- Two of these guide the sliding rod of a cryopump's helium drive, one below the crank and one above, with their centres 106 mm apart.
- Rod: hardened steel, ground to 9.95 mm. It strokes 25 mm at 72 cycles a minute for 12,000 hours between services.
- Seats: 16 mm holes, 10 mm deep, in aluminium. The bushings must stay put without screws.
- Side load: the crank pushes with 300 N at up to 12.5 mm from the rod's axis.
- Above the upper bushing the rod runs into a closed pocket. It displaces 1.9 cm³ there each stroke, and this gas must get in and out.
- Dry, pure helium; no oil or grease on the rod. Up to 70 °C.
- 600 a year.

The rod slides 2 × 0.025 m × 72 × 60 × 12,000 = 2,600 km between services with no lubricant. That decides the material: bearing-grade PEEK with 10% each of carbon fibre, graphite and PTFE. Unfilled PEEK wears much faster and must not replace it.

The load is modest. The crank's 300 N × 12.5 mm, shared over 106 mm, puts 35 N on each bushing. On 10 × 10 mm that is 0.35 MPa.

The outside is 16.08 mm, a press fit in the 16 mm seat. Pressing closes the bore by about as much, so it is reamed to 10.1 mm to end near 10.02 mm, with 0.07 mm of play on the rod. Bore and outside are cut in one chucking to stay concentric.

A groove 2 mm wide, reaching 5.8 mm from the axis, is broached along the bore. Without it, the pocket above the rod could breathe only through a 0.035 mm gap. The lower bushing has the same groove, so one part serves both places.

The model, in CadQuery:

```python
"""Bushing."""

import cadquery as cq

BUSH_SEAT, BUSH_L, BUSH_VENT = 16, 10, (5.8, 2)  # vent: reach from the axis, width
BUSH_OUT, BUSH_IN = BUSH_SEAT + 0.08, 10.1  # pressing closes the bore to 10.02

bushing = (
    cq.Workplane("XY")
    .circle(BUSH_OUT / 2)
    .circle(BUSH_IN / 2)
    .extrude(BUSH_L)
)

# vents the room behind the rod
vent = cq.Workplane("XY").box(*BUSH_VENT, BUSH_L, centered=(False, True, False))
bushing = bushing.cut(vent)

result = bushing
```
